If a hanging washing machine starts to fall, an arrester grips a second rope. This bracket passes the jerk into the steel frame.

Heights are from the top of a 30 mm wide cross tube, depths from the rear faces of two rails that run across it.
- Rails: one at heights 10 to 40 mm, one at 185 to 215 mm.
- Arrester: 90 x 150 x 34 mm, its middle at height 122 mm and depth 46 mm. Four M8 screws enter its back at depths 30 and 76 mm, heights 72 and 172 mm.
- The rope runs vertically at depth 10 mm, 17 mm off the mounting face.
- Load: 7.7 kN upward in the rope.
- The mounting face is 5 mm inside the cross tube's edge.
- Outdoors; 20 a year.

A jerk of 7.7 kN should reach the frame by the shortest way, so I use one upright plate that touches all three members. It stands on the cross tube and its edge lies against both rails, and it is welded to each. It measures 90 x 215 mm, ends flush with the top of the upper rail, and is laser-cut from S235.

Thickness is set by the rope's offset. It runs 17 mm off the face, or 21 mm from the middle of an 8 mm plate, so it bends the plate with 162 N m. If one section through two screw holes, 72 mm net, took all of that, it would see 211 MPa in bending and 13 in tension, against a yield of 235. The rope also runs 33 mm off this section's middle in the plate's own plane, which adds 28 at the edge by the rails: 252 in all, 7% over yield. But the plate is held at both ends. Its welds on the rails, 175 mm apart, take the 162 N m as 0.93 kN sideways each. At the lower holes, 47 mm above the middle of the lower weld, that bends the plate with only 44 N m, or 57 MPa. With the 13 and the 28 it makes 98, so 8 mm holds. A 5 mm plate would see about 200 in the same way, too near yield for a part that catches a fall.

Four 9 mm holes take the arrester's M8 screws from behind. The corners are rounded to 3 mm.

CAD program (build123d, mm):

```python
"""Arrester bracket.

The origin is the arrester's middle on the mounting face, at height 122 and depth 46; x points to the rails, y up, z to the arrester.
"""

from build123d import *

SIDES = (-1, 1)
TUBE = 30
HALF_TUBE = TUBE / 2
STRIP = 3
CLEAR = {4: 4.5, 5: 5.5, 6: 6.6, 8: 9, 10: 11, 12: 13.5}  # ISO 273, medium
POST_X = 340
HIGH_RAIL_Z = 710
TOP_RAIL_Z = 925
BACK_X = POST_X - HALF_TUBE
LANE_X = 315
ARRESTER, ARRESTER_ROPE, ARRESTER_Z = (90, 150, 34), 36, 847  # the rope passes so far off its middle
ARRESTER_SCREWS = [(x, s * 50) for x in (-30, 16) for s in SIDES]
ARRESTER_X = LANE_X - ARRESTER_ROPE
ARRESTER_BRACKET_T = 8

with BuildPart() as bracket:
    with BuildSketch() as outline:
        with Locations((BACK_X - ARRESTER_X, HIGH_RAIL_Z + HALF_TUBE - ARRESTER_Z)):
            Rectangle(ARRESTER[0], TOP_RAIL_Z - HIGH_RAIL_Z, align=(Align.MAX, Align.MIN))
        fillet(outline.vertices(), STRIP)
        with Locations(*ARRESTER_SCREWS):
            Circle(CLEAR[8] / 2, mode=Mode.SUBTRACT)
    extrude(amount=-ARRESTER_BRACKET_T)

result = bracket.part
```
